An empty 5.25-inch drive bay needs a cover that users can swap for a drive. The drives stand on edge, so the bay is tall: 147 mm clear between two level steel sheets, with a neighbouring bay 43.4 mm away, centre to centre.

Take the middle of the cover's front face as datum. The sheets begin 5.4 mm behind it, and each has a 4 mm hole for a 6-32 drive screw on the centre line, 13.3 mm behind it. The screws go in from above and below, with no access from inside. The cover is seen whenever the door is open, and it carries no load but its own weight in a 10 G shock. Two per chassis, 6,000 a year.

This is a simple channel: a face with a flange at top and bottom that reaches back between the bay's sheets. At 6,000 a year it is cut, tapped and bent in a progressive die from 1 mm mild steel, then powder-coated because it shows, with plugs in the threads to keep the powder out.

The face is 42.4 mm wide, which leaves 1 mm to the cover next door. The height over the bare flanges is 146.4 mm, 0.6 mm less than the bay. The coat adds 0.12 to 0.2 mm and bending can add as much again, so a cover of the bay's full 147 mm would come out up to 0.4 mm too high and jam, or scrape off its coat on the way in. This one keeps at least 0.2 mm of clearance, and the screws draw flanges and sheets together.

The flanges are 20 mm deep, enough to surround a screw 13.3 mm back. They are 38 mm wide, narrower than the face, so their ends stay hidden. Each has a 6-32 collar drawn inward, which gives 2 mm of thread without a nut and leaves the outside flat against the bay. With the drive cage lifted out, the user undoes two screws, one above and one below.

The model, in FreeCAD:

```python
"""Bay blank."""

import FreeCAD as App
import Part
from FreeCAD import Vector

T = 1.2
THIN = 1
COLLAR = 1  # height of a drawn, tapped collar; with the sheet it strips only after its screw has yielded
UNC = 3.5
CAGE_TOP = 162
CAGE_BOTTOM = 12.6
BAY_Y = 24
PLAY = 0.3  # between each bare flange and its sheet, for the coat and the bends

BAY_SCREW_Y = 37.3

width = 42.4
depth = 20
bottom = CAGE_BOTTOM
screw = (0, BAY_SCREW_Y - BAY_Y)

half, bend = (CAGE_TOP - bottom) / 2 - T - PLAY, 2 * THIN
fold_width = width - 2 * 2.2


def rounded_box(y, half_height, radius):
    box = Part.makeBox(
        fold_width, depth, 2 * half_height, Vector(-fold_width / 2, y, -half_height)
    )
    edges = [
        e for e in box.Edges
        if e.BoundBox.YMax < y + 0.01 and e.BoundBox.XLength > 1
    ]
    return box.makeFillet(radius, edges)


# A folded strip along x
inside = rounded_box(THIN, half - THIN, bend - THIN)
blank = rounded_box(0, half, bend).cut(inside)

web = Part.makeBox(width, THIN, 2 * (half - bend), Vector(-width / 2, 0, -(half - bend)))
blank = blank.fuse(web)

# Tapped collars, drawn away from the screws' heads
collar = Part.makeCylinder(
    (UNC + THIN) / 2, THIN + COLLAR, Vector(*screw, half - THIN - COLLAR)
)
holes = Part.makeCylinder(UNC / 2, 2 * (half + COLLAR), Vector(*screw, -half - COLLAR))
mirrored = collar.mirror(Vector(0, 0, 0), Vector(0, 0, 1))
blank = blank.multiFuse([collar, mirrored]).cut(holes).removeSplitter()

result = blank
Part.show(result)
```
